Patients with one good hand have to open and tighten the strap across their palm. The strap's end is soft and lies flat, so it needs something to grip.

- Strap: tape, 20 mm wide and 1.5 mm thick. The grip goes on its outer face, close to the free end.
- Behind it lies a flat about 44 mm long; beyond that the strap bends away over a round edge. The free end lies on the flat, 31 mm from where that bend begins.
- Pull: 40 N by hand, several times a day.
- It rubs against sleeves and bedding, and is washed with the strap.
- 1,000 a year.

I choose a second layer of tape. It is soft against bedding, washes like the strap and can be sewn to it. At 18 by 26 mm, and set 7 mm back from the free end, it stays 1 mm inside each edge of the strap and lies on the flat but for its last 2 mm, so it is not forced round the bend. It is 1 mm thick, which makes the end stiff enough to find and pinch.

Three seams hold it: two along the strap, 6 mm apart and 20 mm long, and one of 14 mm across one end. Over those 54 mm a pull of 40 N is 0.7 N per millimetre of stitching. The laser cuts the outline with 1 mm corners, so that no sharp point lifts.

CAD program (CadQuery, mm):

```python
"""Pull tab."""

import cadquery as cq

PATCH_T = 1.0
PULL_TAB = (18, 26)
SEAM_PITCH = 6
SEAM_W = 0.3
SEAM_DEPTH = 0.3
SEAM_INSET = 2


def flat_tape(length, width):
    return cq.Workplane("XY").rect(length, width).extrude(PATCH_T).edges("|Z").fillet(1)


result = (
    flat_tape(*PULL_TAB)
    .faces(">Z")
    .workplane(origin=(0, 0, PATCH_T))
    .rarray(SEAM_PITCH, 1, 2, 1)
    .rect(SEAM_W, PULL_TAB[1] - SEAM_PITCH)
    .moveTo(0, SEAM_INSET - PULL_TAB[1] / 2)
    .rect(PULL_TAB[0] - 2 * SEAM_INSET, SEAM_W)
    .cutBlind(-SEAM_DEPTH)
)
```
